A robot's turret must turn slightly more than half a turn each way before a lug under it is stopped. The stop pin therefore has to shift sideways with the lug. This part carries the pin.

- It pivots on a shoulder screw in the robot's base. The shoulder is 16 mm in diameter and 16 mm long, and is clamped against the base.
- It holds a 22 mm pin, pressed in, 63 mm from the pivot. The pin's tail runs in a curved slot in the base.
- It lies on a milled face and swings 40° each way, pushed by the lug.
- The lug passes 36 mm above that face. The screw's 11 mm head must also stay below it.
- In a crash the pin bends, at about 710 N m at its foot. This part must survive and take a new pin.
- Indoors, with cement dust.
- 400 a year.

The dog has to swing freely for years and then outlive its pin in a crash. A flat link suits both, so I mill it from 42CrMo4 flat bar, harden and temper it to 42 HRC, finish its faces and holes, and blacken it.

It is 15.8 mm thick. The screw's shoulder is 16 mm long, so 0.2 mm of play remains when the screw is tight and the dog still swings. With the 11 mm head it stands 27 mm high, under the lug's 36.

The outline is a band round two circles, 28 mm in radius at the pivot and 30 mm at the pin. Beside the 22 mm hole that leaves 19 mm of steel on each side. The lug bends the pin from 36 mm above the face, 20.2 mm above the pin's foot, so it pushes with 710,000 / 20.2 = 35 kN. The dog turns freely, so the end of the slot holds the tail against that push, and the hole takes the whole moment of 35,000 × 36 = 1,260,000 N mm. The bending pin levers on the upper and lower half of the hole with 1,260,000 / 7.9 = 160 kN each, or 160,000 / (22 × 7.9) = 920 MPa. That is 2.7 times the yield of plain C45, about 340 MPa: its hole would spread and a new pin wouldn't hold. 42CrMo4 at 42 HRC yields above 1,100 MPa, 1.2 times the pressure. Warping in the hardening could use up the 0.2 mm of play, so I leave 0.3 mm on each face and on the diameter of each hole, then grind the faces and ream the holes with carbide. The program shows the finished sizes. Even so, a crash test must show whether a new pin still holds.

Both holes are reamed right through: 16 mm for a running fit on the shoulder, 22 mm for the press fit. A bent pin can then be driven out from below.

The part in FreeCAD (millimetres):

```python
"""Stop dog."""

import math
import FreeCAD as App
import Part
from FreeCAD import Vector


def polar(radius, degrees):
    angle = math.radians(degrees)
    return Vector(radius * math.cos(angle), radius * math.sin(angle), 0)


def hull(*circles):
    """The outline of a band drawn round circles (x, y, radius), given anticlockwise."""
    discs = [(Vector(x, y, 0), r) for x, y, r in circles]
    pairs = list(zip(discs, discs[1:] + discs[:1]))
    normals = [math.degrees(math.atan2((b - a).y, (b - a).x) - math.acos((r - s) / (b - a).Length)) for (a, r), (b, s) in pairs]
    band = []
    for k, ((a, r), (b, s)) in enumerate(pairs):
        sweep = (normals[k] - normals[k - 1]) % 360
        band.append(Part.Arc(*[a + polar(r, normals[k - 1] + sweep * f) for f in (0, 0.5, 1)]).toShape())
        band.append(Part.LineSegment(a + polar(r, normals[k]), b + polar(s, normals[k])).toShape())
    return Part.Face(Part.Wire(band))


DOG_ARM = 63
DOG_THICK = 15.8  # 42CrMo4 at 42 HRC: faces ground and holes reamed to size after hardening
STOP_PIN_D = 22
DOG_SCREW = (16, 12, 18)
DOG_OUTLINE = hull((0, 0, 28), (DOG_ARM, 0, 30))
DOG_HOLES = [
    Part.makeCylinder(DOG_SCREW[0] / 2, DOG_THICK + 1, Vector(0, 0, -0.5)),
    Part.makeCylinder(STOP_PIN_D / 2, DOG_THICK + 1, Vector(DOG_ARM, 0, -0.5)),
]

dog = DOG_OUTLINE.extrude(Vector(0, 0, DOG_THICK))
for hole in DOG_HOLES:
    dog = dog.cut(hole)

result = dog
Part.show(result)
```
